We need the pressure cylinder of a bottle jack, 2,000 a year. All heights are from its foot.

The foot screws into an iron base by an M70 x 1.5 thread, 14 mm deep, and lands on a flat floor. An O-ring in a 64 mm counterbore seals under it. Inside runs a 57.92 mm piston with a polyurethane U-cup for a 58 mm bore; it is put in from the top. At the upper end, a nut with an M62 x 1.5 thread, 14 mm long, reaches from 141 to 155 mm and stops the piston. The nut's lower edge has a 1 mm chamfer outside.

Oil pressure reaches 74 MPa. After 125 mm of stroke, with the seal's lip about 127 mm up, the oil must spill into the reservoir that surrounds the cylinder, without harm to the seal. The space above the piston must be able to breathe into the same reservoir.

Between the 58 mm bore and the 70 mm outside there is 6 mm of wall, and 5.1 mm at the root of the foot's thread. There 74 MPa gives a hoop stress at the bore of 74 x (34.1² + 29²) / (34.1² - 29²) = 461 MPa. S355 would yield, so I use 42CrMo4 tube, quenched and tempered to a yield strength of at least 750 MPa (soft-annealed tube could yield too), threaded at both ends, then bored and honed for the seal.

The spill port is only 1 mm across, 127 mm up. A soft lip under pressure would be cut by its edge, so the port opens into a recess 58.3 mm in diameter and 1.5 mm wide, with a 1 mm ramp on each side. The lip eases outward there and bears less hard on the hole's edge; how long it lasts is to be tested.

A 2 mm hole at 142 mm, its lower half open to the chamfer on the nut's lower end, lets the space above the piston breathe. Below the upper thread the bore opens in a cone from 58 to 60.5 mm over 2.5 mm, which folds the seal's lip inward as the piston goes in. The foot is flat, with a 1 mm chamfer outside to start the thread.

The model, in CadQuery:

```python
"""Cylinder."""

import cadquery as cq

FLOOR_Z = 22
SUMP_Z = 20
BORE = 58
CYL_D = 70
CYL_L = 155
FINE = 1.5
RELIEF = 3
BORE_LEAD = 2.5
BREATHER_D = 2
SPILL_D, SPILL_AT, RECESS_D, RECESS_W, RECESS_RAMP = 1, 125, 58.3, 1.5, 1
NUT_THREAD = 62
NUT_THREAD_L = 14
PISTON_SEAL = (50, 2.5, 8.5)
BREAK = 0.5

SPILL_Z, BORE_END = SUMP_Z - FLOOR_Z + SPILL_AT + PISTON_SEAL[1] + 1.5, CYL_L - NUT_THREAD_L - BREAK
RECESS = [(d, SPILL_Z + s * (RECESS_W / 2 + ramp)) for d, s, ramp in ((BORE, -1, RECESS_RAMP), (RECESS_D, -1, 0), (RECESS_D, 1, 0), (BORE, 1, RECESS_RAMP))]
CYL_PORTS = [(SPILL_D, SPILL_Z), (BREATHER_D, BORE_END + RELIEF / 2)]

# (diameter, z) up the inside
INSIDE = [
    (0, 0),
    (BORE, 0),
    *RECESS,
    (BORE, BORE_END - BORE_LEAD),     # lead-in for the piston's seal
    (NUT_THREAD - FINE, BORE_END),
    (NUT_THREAD, BORE_END),           # M62 x 1.5
    (NUT_THREAD, CYL_L),
    (0, CYL_L),
]

inside = (
    cq.Workplane("XZ")
    .polyline([(d / 2, z) for d, z in INSIDE])
    .close()
    .revolve(360, (0, 0, 0), (0, 1, 0))
)

result = (
    cq.Workplane("XY")
    .circle(CYL_D / 2)
    .extrude(CYL_L)                   # M70 x 1.5 at its foot
    .faces("<Z")
    .edges()
    .chamfer(2 * BREAK)
    .cut(inside)
)

for d, z in CYL_PORTS:
    port = cq.Workplane("XZ", origin=(0, 0, z)).circle(d / 2).extrude(-CYL_D / 2)
    result = result.cut(port)
```
